We need the soft piece that shuts a faucet, 50,000 a year and as cheap as possible. It sits in a round metal cup, 13.0 mm across and 1.3 mm deep, with a flat floor. An 8-32 screw on the axis (4.17 mm shank, 7.3 mm head) clamps it there. It should stay in the cup by itself until the screw is in.

Facing it is a metal seat with an 8 mm opening. With the tap open, the seat's rim is 6.0 mm from the cup's floor. The cup moves 6 mm per turn of the handle, and we want the tap shut after half a turn. The cup can go 1.3 mm further to take up wear.

The piece turns as it lands and can be pressed with up to 3.4 kN. It lives in drinking water at 5 to 71 °C and 8.6 bar.

Half a turn moves the cup 3 mm of the 6.0 mm gap, so the washer is 3 mm thick. It stands 1.7 mm out of the cup, enough to lose 1 mm to wear before the cup's rim can touch the seat.

The material is EPDM, which stands hot water. The sheet must be a grade approved for drinking water, as common EPDM sheet can taint it. I take a hard grade, 85 Shore A, because the rim presses and rubs in one narrow ring.

A flat disc can be punched from cured sheet, with no mould to pay for. Punching wants the hole and the web no narrower than the sheet is thick: the hole is 4.2 mm and the web 4.5 mm, so both pass. The hole just clears the screw's shank. The outside is 13.2 mm, 0.1 mm a side over the cup, so the washer grips the wall while the screw goes in. Both faces are alike, so it cannot go in wrong way up.

The model, in OpenSCAD:

```openscad
// Seat washer.

$fn = 96;

washer_d = 13.2;
washer_t = 3.0;
washer_hole_d = 4.2;

eps = 0.01;

module washer() {
    difference() {
        cylinder(d = washer_d, h = washer_t);
        translate([0, 0, -eps])
            cylinder(d = washer_hole_d, h = washer_t + 2 * eps);
    }
}

washer();
```
